A chiller's rear wall carries ports, fan and cable entry; installers' spanners load it. Indoor air; 400 a year.

(Left, height) from centre and floor, seen from behind:

- Space: 412 wide, heights 133.5 to 1073.5.
- Posts: M4, ±191.3, heights 160, 300, 580, 860, 1005. Roof: M4, (±137, 1065).
- Fan: (−62, 975), bolts 105 square; air inlet below.
- Gland nut, 61 across: (150, 1025), sockets within (62–118, 997–1051). Their plate: M4, (79, 1052), (176, 1052), (66, 979), (174, 979). Earth: M4, (65, 1054).
- Signal plate, 165×92: (92, 915); M3 at left 30/169, height 874/956.
- Service opening 180×230: (−9, 370); M4, 196×150.
- Filler, 38 tube at 45°: (−146, 829.8); M4, 59×64.
- Cold ports, 34 collars: (30, 555), (−78, 555); M5 at (−18, −18), (18, 18) from each.
- Ports: M30 (78, 190), (10, 190); M24 (−136, 246), (125, 240); M20 (30, 770).
- Level pipes, 22 nuts: (−146, 384/511); marks 440, 485.

Nearly everything that the plant connects passes this wall, so it is one flat sheet with all openings laser-cut in one set-up and in true position. It is DC01, powder-coated. At 1.9 thick it is (1.9 / 1.21)³ = 3.9 times as stiff as a 1.21 skin against spanners at the ports.

- The cold ports get 38 holes. Their 34 collars stand 2 clear all round and do not chill the panel.
- The filler's opening is a slot 62 high. A 38 tube at 45° needs 38 x 1.414 + 1.9 = 55.6.
- The level pipes get 28 holes, so the panel comes off over their 22 nuts.
- Air enters through 32 slots of 54 x 6, together about 10,100 mm². The fan's grille has about 5,700 mm², so the inlet does not throttle it. Both have slots 6 wide, which keeps fingers out.
- Two short slits mark the low and full levels, and cannot wear off as print can.
- Holes for cover plates take pressed-in nuts, so each plate unscrews from outside.
- The earth screw's hole is 4.5 wide, like the other M4 holes. An M4 screw measures up to 3.98, and a coat of 0.06 would close a hole of 4.0 to 3.88; this one keeps 4.38. A ring 10 across round it is masked from the powder on the inside, as the coat would insulate the earth lug. The bare steel gets a film of contact grease against rust when the lug is fitted.

CAD program (CadQuery, mm):

```python
"""Rear panel. Its outer face lies on x = 0; seen from behind, y runs to the left of the centre, and z up from the floor."""

import cadquery as cq
from math import sqrt

SIDES = (-1, 1)  # toward -y and +y: right and left, seen from behind
T_SKIN = 1.21
T_BOX = 1.9
CLEAR = {3: 3.4, 4: 4.5, 5: 5.5, 6: 6.6, 8: 9}
CLINCH_HOLE = {3: 4.2, 4: 5.4, 5: 6.4}  # for self-clinching nuts
LENGTH, WIDTH, HEIGHT = 1080, 415, 1075
REAR = -LENGTH / 2
HALF = WIDTH / 2
FRAME_Y = HALF - T_SKIN
WALL_OUT = REAR + T_SKIN
ROOF_SCREW_Z, ROOF_SCREW_Y = HEIGHT - 10, 137
DECK_Z = 135
TIE_IN = 15
TIE_Y = FRAME_Y - TIE_IN
WALL_SCREW_Z = (300, 860)
SIDE_SCREW_Z = (160, 580, 1005)
GLAND_AT = (150, 1025)
ENTRY_SCREWS, SCREEN_SCREW = [(79, 1052), (176, 1052), (66, 979), (174, 979)], (65, 1054)
LINK_AT, LINK_SIZE = (92, 915), (165, 92)
LINK_SCREWS = [(y, z) for y in (77, -62) for z in (-41, 41)]
FAN_AT = (-62, 975)
FAN_SCREWS = 105
INLET_AT, INLET_SLOTS = (0, 680), (4, 8)  # ventilation opening
HATCH_AT, HATCH_OPENING, HATCH_LAP = (-9, 370), (180, 230), 14  # before the flow sensor, the check valve and their nuts
HATCH_SCREWS = (HATCH_OPENING[0] + HATCH_LAP + 2, 150)
FILL_Y = -146
CAP_TOP = (-606, 897)
FILL_TUBE = (38, 1.5)
SIGHT_Z = (384, 511)
PUMP_AT = (-250, 30)
MAIN_LEVELS = (405, 440, 485)
PORT_X = 32
PORT_Y = 160
SOCKET = 12
EVAPORATOR_AT = (-55, -103, 422)
CONDENSER_AT = (130, 110, 350)
LEVEL_HOLE = 28
LOW_PORT = EVAPORATOR_AT[2] - PORT_Y
RETURN_Y = -78
OUTLET_Y = PUMP_AT[1]
WATER_Z = CONDENSER_AT[2] - PORT_Y
WATER_IN_Y = CONDENSER_AT[1] - PORT_X
WATER_OUT_Y = 10
ELBOW_SEAT = 20
RISER_L = 90
INLINE_L = 80
BLOCK = 50
INLINE_Z = LOW_PORT + ELBOW_SEAT + RISER_L
BLOCK_Z = INLINE_Z + INLINE_L + RISER_L - SOCKET + BLOCK / 2
BLOCK_SCREWS = [(-18, -18), (18, 18)]
ADAPTER_HOLE = 38
MAIN_DRAIN, MAIN_DRAIN_Z, PURGE_Z = (-370, -136), 246, 770
DRAINS = [(MAIN_DRAIN[1], MAIN_DRAIN_Z), (125, 240)]  # of the main tank and the sub-tank: y, z


def grid(width, height, centre=(0, 0)):
    """The four corners of a rectangle."""
    return [(centre[0] + i * width / 2, centre[1] + j * height / 2) for i in SIDES for j in SIDES]


def rounded_window(centre, size, radius):
    """A block with rounded corners, to cut a window through the panel."""
    return cq.Workplane("YZ").moveTo(*centre).rect(*size).extrude(T_BOX).edges("|X").fillet(radius)


FAN_BOLTS = grid(FAN_SCREWS, FAN_SCREWS, FAN_AT)
FILL_WALL_Z = sum(CAP_TOP) - WALL_OUT
FILL_SCREWS = grid(59, 64)

round_holes = [
    (CLEAR[4], [(s * TIE_Y, z) for s in SIDES for z in WALL_SCREW_Z + SIDE_SCREW_Z] + FAN_BOLTS),
    (CLEAR[4], [SCREEN_SCREW]),  # earth: a ring 10 across is masked from the powder on the inside
    (CLINCH_HOLE[4], [(s * ROOF_SCREW_Y, ROOF_SCREW_Z) for s in SIDES] + ENTRY_SCREWS + grid(*HATCH_SCREWS, HATCH_AT)),
    (CLINCH_HOLE[4], [(FILL_Y + y, FILL_WALL_Z + z) for y, z in FILL_SCREWS]),
    (CLINCH_HOLE[3], [(LINK_AT[0] + y, LINK_AT[1] + z) for y, z in LINK_SCREWS]),
    (CLEAR[5], [(port + y, BLOCK_Z + z) for port in (OUTLET_Y, RETURN_Y) for y, z in BLOCK_SCREWS]),
    (ADAPTER_HOLE, [(OUTLET_Y, BLOCK_Z), (RETURN_Y, BLOCK_Z)]),
    (32, [(WATER_IN_Y, WATER_Z), (WATER_OUT_Y, WATER_Z)]),
    (26, DRAINS),
    (21.5, [(OUTLET_Y, PURGE_Z)]),
    (LEVEL_HOLE, [(FILL_Y, z) for z in SIGHT_Z]),
    (62, [GLAND_AT]),
]

panel_height = HEIGHT - DECK_Z - 2
panel = (
    cq.Workplane("YZ")
    .moveTo(0, DECK_Z - 1 + panel_height / 2)
    .rect(2 * FRAME_Y - 3, panel_height)
    .extrude(T_BOX)
)
for d, places in round_holes:
    panel = panel.pushPoints(places).circle(d / 2).cutBlind(T_BOX)
for middle, size in (((100, 1020), (78, 46)), ((122, 1024), (38, 58))):  # behind the entry plate's sockets
    panel = panel.cut(rounded_window(middle, size, 2))
panel = panel.cut(rounded_window(LINK_AT, (LINK_SIZE[0] - 14, LINK_SIZE[1] - 24), 3))
panel = panel.cut(rounded_window(HATCH_AT, HATCH_OPENING, 10))
panel = panel.pushPoints([(FILL_Y, FILL_WALL_Z - T_BOX / 2)]).slot2D(62, FILL_TUBE[0] + 3, 90).cutBlind(T_BOX)
for row in range(-5, 6):  # fan grille
    reach = sqrt(57**2 - (row * 10) ** 2)
    places = [(FAN_AT[0] + s * (reach / 2 + 1), FAN_AT[1] + row * 10) for s in SIDES]
    panel = panel.pushPoints(places).slot2D(reach - 2, 6).cutBlind(T_BOX)
inlet = cq.Workplane("YZ", origin=(0, *INLET_AT)).rarray(60, 10, *INLET_SLOTS).slot2D(54, 6).extrude(T_BOX)
panel = panel.cut(inlet)
# low and full marks beside the sight tube
panel = panel.pushPoints([(FILL_Y + 22, z) for z in MAIN_LEVELS[1:]]).slot2D(16, 2.5).cutBlind(T_BOX)

result = panel
```
